Two upright steel links, each 10 mm thick, hang side by side from a hinge shaft and turn with a table section. Only the inner link is welded to the section's main tube, so the outer one needs a tie to it near the hinge.

Take the hinge axis as datum. The links' facing sides are 24 mm apart. Their front edges lie 38 mm ahead of the axis and start 20 mm above it. Between them stands a fixed hinge lug that reaches 19 mm ahead of the axis; the links turn past it, 12.5° one way and 20° the other.

An actuator pushes both links with up to 13.2 kN, on a lever of up to 123 mm. The outer link takes half, 810 N m about the hinge. A second tie, centred 59 mm below the axis, shares this. The shop needs 240 a year, for welded and painted frames.

The only free room is between the lug's nose at 19 mm and the links' front edges at 38. A 10 mm plate, flush with those edges, takes it and still leaves 9 mm to the lug's nose.

It is laser-cut from S235 and welded in along both upright edges, so its length is the 24 mm gap. I make it 36 mm high and centre it on the axis, which keeps its top 2 mm below the links' top corners.

Its middle is 33 mm from the axis. If both ties are equally stiff, their forces follow their levers, and this one takes 810,000 × 33 / (33² + 59²) = 5.8 kN, upright. Over half the gap that bends it with 70 N m. A section 10 by 36 mm has a modulus of 2,160 mm³, so the stress is 32 MPa. Mild steel is ample.

The part in FreeCAD (millimetres):

```python
"""Cheek bridge, drawn flat about its own middle: x runs across the gap, y up and z ahead. The hinge axis lies at y = 0, z = -33."""

import FreeCAD as App
import Part
from FreeCAD import Vector

TORQUE_TUBE = (60, 40, 4)
PLATE = 10
CHEST_RAIL_Y = 225
LINK_Y = (CHEST_RAIL_Y - 17, CHEST_RAIL_Y + 17)


def panel(length, width, thickness, r=2):
    box = Part.makeBox(length, width, thickness, Vector(-length / 2, -width / 2, -thickness / 2))
    corners = [e for e in box.Edges if e.BoundBox.ZLength > thickness / 2]
    return box.makeFillet(r, corners)


thickness = PLATE

result = panel(LINK_Y[1] - LINK_Y[0] - PLATE, TORQUE_TUBE[1] - 4, thickness, 1)
Part.show(result)
```
